Two crossbeams of a spraying drone stand 632 mm apart. This beam joins them on the left as seen from the front, carries half the tank and lets cables run through it.

Positions: s from the front end, h from mid-height, in mm.
- Ends: four M6 screws at ±13 sideways, h ±35. A 28 mm cable way at h +8 stays open.
- Neighbours rest on faces 20 mm to either side of the centre line and on a top at h +42.
- Outer face: two arm clips at s 52 and s 574, h 0, each with four M4 on 39 × 44; the 44 side dips 14° and 13° toward the tail.
- Inner face: battery rail, M4 at s 130 ± 21.5, h −24 and +23.
- Top: tank load cells at s 267 and s 498, M4 at ±30, with an 8 mm lead hole between.
- Bending: 500 N·m in the upright plane.
- The front end lies lowest, by 9°. Wet surroundings. 400 a year.

The section is the same from end to end and must be hollow for cables, so it is an extrusion in 6063-T6, sawn to 632 mm.

It is 40 × 84 mm with 2 mm walls. Even without the corner ports, its section modulus at a load cell's lead hole is about 9,000 mm³, so 500 N·m gives some 55 MPa.

A screw port in each corner takes the M6 end screws, tapped 20 mm deep. That saves brackets and welding and leaves the middle clear for the cable way.

A 2 mm wall holds fewer than three turns of an M4 thread, so every side fixing gets a countersunk rivet nut, which lies flush under clip, rail or cell. Their holes and the 8 mm lead holes are drilled in a jig. A 6 mm drain in the underside sits 8 mm from the front end, where water collects.

The model, in CadQuery:

```python
"""Left beam, in the drone frame's coordinates: x to the right as seen from the front, y toward the tail, z up and square to the beam.
The front end (s 0) lies at y = -312, the centre line at x = -195 and mid-height (h 0) at z = -20."""

import math
import cadquery as cq

FRONT, REAR = -1, 1
SIDES = (1, -1)
PITCH = {3: 0.5, 4: 0.7, 5: 0.8, 6: 1.0, 8: 1.25, 12: 1.75}
RIVET_D = 6
RIVET_HEAD = 7
FRAME_AT, FRAME_RISE = (0, -23, 558), 9
BEAM_X, BEAM_Z, BEAM_W, BEAM_H, BEAM_WALL = 195, -20, 40, 84, 2
BEAM_IN, BEAM_OUT, BEAM_TOP = BEAM_X - BEAM_W / 2, BEAM_X + BEAM_W / 2, BEAM_Z + BEAM_H / 2
PORTS = [(a * 13, b * 35) for a in SIDES for b in SIDES]  # screw ports of the extrusion
PORT_DEPTH = 20
SEAT_Y = {FRONT: 312, REAR: 320}  # where the side beams end
PIN_AT = {FRONT: (322, -412, -12), REAR: (320, 420, 0)}
HEADING = {FRONT: -33, REAR: 35}
CLIMB = {FRONT: 6, REAR: -3.5}
PIN_ROLL = 3  # folded arms lie one above the other
FOLD = {FRONT: 116.6, REAR: 117.7}
CLIP_STATION = 150
CLIP_OFFSET = {FRONT: 30, REAR: 56}
CLIP_SCREWS = [(a * 19.5, b * 22) for a in SIDES for b in SIDES]
TUB_DRAIN_D = {FRONT: 6, REAR: 20}
BEAM_DRAIN_Y = 8 - SEAT_Y[FRONT]
CELLS = (-45, 186)
CELL_WAY = 8
CELL_SCREWS = (-30, 30)
RAIL_Y = -182
RAIL_SCREW_Z = (-44, 3)
RAIL_SCREWS = [(a * 21.5, z) for a in SIDES for z in RAIL_SCREW_Z]


def turn(axis, angle):
    return cq.Location((0, 0, 0), axis, angle)


def position(at, point=(0, 0, 0)):
    """A point of a place's own coordinates, seen from outside."""
    return cq.Vector(*(at * cq.Location(point)).toTuple()[0])


def turned(at, way):
    """A direction of a place's own coordinates, seen from outside."""
    return position(at, way) - position(at)


FRAME = cq.Location(FRAME_AT) * turn((1, 0, 0), FRAME_RISE)


def hand(side, end):
    """1 where the arm folds, and its rotor turns, anticlockwise."""
    return -side * end


def arm_place(side, end):
    x, y, z = PIN_AT[end]
    heading = HEADING[end] if side > 0 else 180 - HEADING[end]
    return cq.Location(position(FRAME, (side * x, y, z))) * turn((0, 0, 1), heading) * turn((0, 1, 0), -CLIMB[end])


def pin_place(side, end):
    return arm_place(side, end) * turn((1, 0, 0), hand(side, end) * end * PIN_ROLL)


def hinge_place(side, end):
    """The arm's fold hinge; the same hinge serves both hands and is turned over for one of them."""
    return pin_place(side, end) * turn((1, 0, 0), 0 if hand(side, end) > 0 else 180)


def clip_plane(side, end):
    """On the side beam's outer face, square to the folded arm; in the frame's coordinates."""
    folded = FRAME.inverse * hinge_place(side, end) * turn((0, 0, 1), FOLD[end])
    along, centre = turned(folded, (1, 0, 0)), position(folded, (CLIP_STATION, 0, 0))
    up = cq.Vector(0, -along.z, along.y).normalized()
    up = up * math.copysign(1, up.z * end)
    foot = cq.Vector(side * BEAM_OUT, centre.y, centre.z) - up * CLIP_OFFSET[end]
    return cq.Plane(origin=foot, xDir=up, normal=(side, 0, 0))


def tap_drill(d):
    return round(d - PITCH[d] + 0.01, 1)


def beam_extrusion(side):
    length = SEAT_Y[FRONT] + SEAT_Y[REAR]
    rear = cq.Workplane("XZ", origin=(side * BEAM_X, SEAT_Y[REAR], BEAM_Z))
    tube = rear.rect(BEAM_W, BEAM_H).extrude(length).edges("|Y").fillet(4)
    cavity = rear.rect(BEAM_W - 2 * BEAM_WALL, BEAM_H - 2 * BEAM_WALL).extrude(length)
    ports = (
        rear.pushPoints([(x + math.copysign(1, x), z + math.copysign(1, z)) for x, z in PORTS])
        .rect(11.6, 11.6)
        .extrude(length)
        .edges("|Y")
        .fillet(4)
    )
    bores = rear.pushPoints(PORTS).circle(tap_drill(6) / 2).extrude(length)
    return tube.cut(cavity).union(ports).cut(bores)


side = -1

beam = beam_extrusion(side)

for end in (FRONT, REAR):
    seat = cq.Plane(origin=(side * BEAM_X, end * SEAT_Y[end], BEAM_Z), xDir=(1, 0, 0), normal=(0, end, 0))
    beam = beam.copyWorkplane(cq.Workplane(seat)).pushPoints(PORTS).hole(6, PORT_DEPTH)

# countersunk holes for the rivet nuts: clips, rail, cells
for end in (FRONT, REAR):
    beam = (
        beam.copyWorkplane(cq.Workplane(clip_plane(side, end)))
        .pushPoints(CLIP_SCREWS)
        .cskHole(RIVET_D, RIVET_HEAD, 90, depth=BEAM_WALL + 2)
    )
beam = (
    beam.copyWorkplane(cq.Workplane("YZ", origin=(side * BEAM_IN, RAIL_Y, 0)))
    .pushPoints(RAIL_SCREWS)
    .cskHole(RIVET_D, RIVET_HEAD, 90, depth=BEAM_WALL + 2)
)
top = cq.Workplane("XY", origin=(side * BEAM_X, 0, BEAM_TOP))
beam = (
    beam.copyWorkplane(top)
    .pushPoints([(0, cell + y) for cell in CELLS for y in CELL_SCREWS])
    .cskHole(RIVET_D, RIVET_HEAD, 90, depth=BEAM_WALL + 2)
)

beam = beam.copyWorkplane(top).pushPoints([(0, y) for y in CELLS]).hole(CELL_WAY, BEAM_WALL + 2)

under = cq.Plane(origin=(side * BEAM_X, BEAM_DRAIN_Y, BEAM_TOP - BEAM_H), xDir=(1, 0, 0), normal=(0, 0, -1))
beam = beam.copyWorkplane(cq.Workplane(under)).pushPoints([(0, 0)]).hole(TUB_DRAIN_D[FRONT], BEAM_WALL + 2)

result = beam
```
